This line joins a vacuum chamber's pump port to a pump tee and carries the instruments. From the port's seal face, measured down and across toward the tee, the upper flange has a 40.1 mm socket whose floor is 6 mm down. The lower flange faces across, with its axis 320 mm down, its face 101 mm across and the floor of a like socket 6 mm short of that face.

Five 6 mm tubes are welded in:
- three at 95, 145 and 195 mm down, pointing back and 24° across
- one at 170 mm down, pointing across and 11° forward
- one through the point 307 mm down and 23 mm across, pointing out of the corner: 52° down from level, then 20° forward

They carry about 1 kg. Outside is room air, inside vacuum; 100 a year.

The sockets call for 40 mm tube. A 2 mm wall leaves a 36 mm bore, and 1 bar from outside stresses it by only 0.1 × 20 / 2 = 1 MPa. The wall is there for welding and for the instruments' weight. 304L keeps its corrosion resistance beside the welds.

A bought elbow between two straight lengths would add two seams to the vacuum wall. One bend over a mandrel adds none. Its radius is 60 mm on the centreline, which leaves 35 mm straight on the short leg and 254 mm on the long one. The bender's clamp needs about two diameters, 80 mm, so the short leg is bent at least 45 mm overlong and then cut to length.

The five holes are drilled after bending, in a jig, since one of them lies on the bend itself. At 6.05 mm they hold the small tubes in place for welding, and each goes through one wall only.

The part in build123d (millimetres):

```python
"""Near pump line.

The origin is the middle of the tube's upper end, 6 mm below the port's seal face; z points down, x across toward the tee and y forward.
The places of port and small tubes are first given in the product's axes: x up, y across toward the tee, z back.
"""

import math
from build123d import *

X, Y, Z = Vector(1, 0, 0), Vector(0, 1, 0), Vector(0, 0, 1)
ON = (Align.CENTER, Align.CENTER, Align.MIN)
SIDES = (1, -1)
PUMP_Y = 186
PUMP_Z = 491
PIPE_D, PIPE_WALL = 40, 2
PIPE_BEND, PIPE_X, PIPE_END_Y, PIPE_SOCKET = 60, -320, 85, 4
FLANGE_T = 10
KF_L = 10
SUPPLY_LEAN, VALVE_LEAN, STUB_LEAN = -4, 11, 24  # degrees from +z toward +y
STUB_X, STUB_HOLE, GAUGE_ROUND, GAUGE_DIP = (-195, -145, -95), 6.05, 52, 20
SWITCH_STUB_X = -170


def sin(degrees):
    return math.sin(math.radians(degrees))


def cos(degrees):
    return math.cos(math.radians(degrees))


def between(a, b, degrees):
    """The direction so many degrees from a toward b."""
    return a * cos(degrees) + b * sin(degrees)


def aim(at, way, side=None):
    """A place whose z points along way and whose x points to side."""
    way = Vector(way).normalized()
    side = side or (Y if abs(way.X) > 0.9 else X)
    return Location(Plane(at, x_dir=side - way * side.dot(way), z_dir=way))


PUMP_PORTS = [aim((0, side * PUMP_Y, PUMP_Z), -X, Y * -side) for side in SIDES]  # far, near
SUPPLY_UP, VALVE_UP, STUB_UP = (between(Z, Y, lean) for lean in (SUPPLY_LEAN, VALVE_LEAN, STUB_LEAN))
SUPPLY_ACROSS, VALVE_ACROSS, STUB_ACROSS = (way.cross(X) for way in (SUPPLY_UP, VALVE_UP, STUB_UP))
GAUGE_OUT = between(-Y, -X, GAUGE_ROUND)
STUBS = [*((Vector(x, -PUMP_Y, PUMP_Z), STUB_UP) for x in STUB_X),
         (Vector(PIPE_X + PIPE_BEND, PIPE_BEND - PUMP_Y, PUMP_Z) + GAUGE_OUT * PIPE_BEND, between(GAUGE_OUT, -Z, GAUGE_DIP)),
         (Vector(SWITCH_STUB_X, -PUMP_Y, PUMP_Z), VALVE_ACROSS)]


def own(home, places):
    """Places of the product in the coordinates of the piece that stands at home."""
    return [home.inverse() * place for place in places]


def rod(d, z0, z1, *places, mode=Mode.ADD):
    with Locations(*[place * Pos(0, 0, z0) for place in places or [Pos()]]):
        Cylinder(d / 2, z1 - z0, align=ON, mode=mode)


def hole(d, z0, z1, *places):
    rod(d, z0, z1, *places, mode=Mode.SUBTRACT)


def bent_tube(d, wall, radius, points):
    with BuildPart() as tube:
        with BuildLine():
            FilletPolyline(*points, radius=radius)
        with BuildSketch():
            Circle(d / 2)
            Circle(d / 2 - wall, mode=Mode.SUBTRACT)
        sweep()
    return tube.part


PIPES_AT = [port * Pos(0, 0, FLANGE_T - PIPE_SOCKET) for port in PUMP_PORTS]
PIPE_LONG, PIPE_SHORT = -PIPE_X - FLANGE_T + PIPE_SOCKET, PUMP_Y - PIPE_END_Y - KF_L + PIPE_SOCKET
PIPE_CORNERS = [(0, 0, 0), (0, 0, PIPE_LONG), (PIPE_SHORT, 0, PIPE_LONG)]


def make_far_pump_line():
    return bent_tube(PIPE_D, PIPE_WALL, PIPE_BEND, PIPE_CORNERS)


plain = make_far_pump_line()
with BuildPart() as pipe:
    add(plain)
    hole(STUB_HOLE, 0, PIPE_D, *own(PIPES_AT[1], [aim(at, way) for at, way in STUBS]))

result = pipe.part
```
